Inductive sensors on a linear axis's floor must notice the carriage at home and at both limits. They see only ferrous metal, up to 2.5 mm away, and the carriage is aluminium. Design the target that it carries.

Measure from the carriage's centre, x along the travel toward the far end. The sensors' tops pass 2.2 mm below the carriage's underside. They are 8 mm wide, centred at y -16.5. The underside has M3 threads at x -12 and 16, y 15, and is 41 mm wide.

Once tripped, a limit must stay tripped through 35 mm of overrun. The drive nut's steel flange and screw heads, from x 35 to 49, pass 2.5 mm above the sensors and must not trip them early. Nor must the carriage's steel guide blocks, from x -51 to -19 and from 19 to 51, which pass 0.3 mm beside the sensors and 0.7 mm above their tops. A bearing housing can come as near as x -35. Speed reaches 1 m/s, in a dry room. 800 a year are needed.

A flat steel plate under the carriage is all the sensors need, so I laser cut it from 1.2 mm DC01, tumble it and zinc plate it. The thickness turns the 2.2 mm gap into 1.0 mm, well inside the 2.5 mm range and still clear of the sensors.

The plate is 70 mm long, from x -21 to 49. The far end reaches as far as the nut's flange and screw heads, and lies closer to the sensors. They would otherwise act as a second, badly placed edge; now the plate's own edge trips the far limit. The near end stays 14 mm from the closest point of the bearing housing. With 70 mm of length a limit stays covered through the whole 35 mm of overrun.

The plate does not screen the sensors from the guide blocks, whose steel runs 30 mm ahead of its near end and 2 mm ahead of its far end. The blocks pass beside the sensors and not over them, but at 0.3 mm they may still trip a limit early. That is open: try a sensor beside a block before the plates are cut, and if it trips, take sensors of the same size with a 1.5 mm range and try again. They are sure to see steel up to 81% of that, 1.2 mm, and the plate passes at 1.0 mm.

The width is 40 mm, which covers 7.5 of the sensors' 8 mm and fits the underside. Both 3.4 mm holes are at y 15, on the side away from the sensors, so the screw heads pass beside them. The corners have a 2 mm radius.

CAD program (CadQuery, mm):

```python
"""Sensor flag."""

import cadquery as cq

# steel, 1 over the sensors; longer than any overrun, and it screens the nut's flange and screws from them
LENGTH, WIDTH, THICK = 70, 40, 1.2
CORNER = 2
MIDDLE = 14
HOLE_X = (-12, 16)
HOLE_Y = 15
M3_CLEAR = 3.4

flag = (
    cq.Workplane("XY")
    .center(MIDDLE, 0)
    .rect(LENGTH, WIDTH)
    .extrude(THICK)
    .edges("|Z")
    .fillet(CORNER)
)

flag_holes = (
    cq.Workplane("XY")
    .pushPoints([(x, HOLE_Y) for x in HOLE_X])
    .circle(M3_CLEAR / 2)
    .extrude(THICK)
)

result = flag.cut(flag_holes)
```
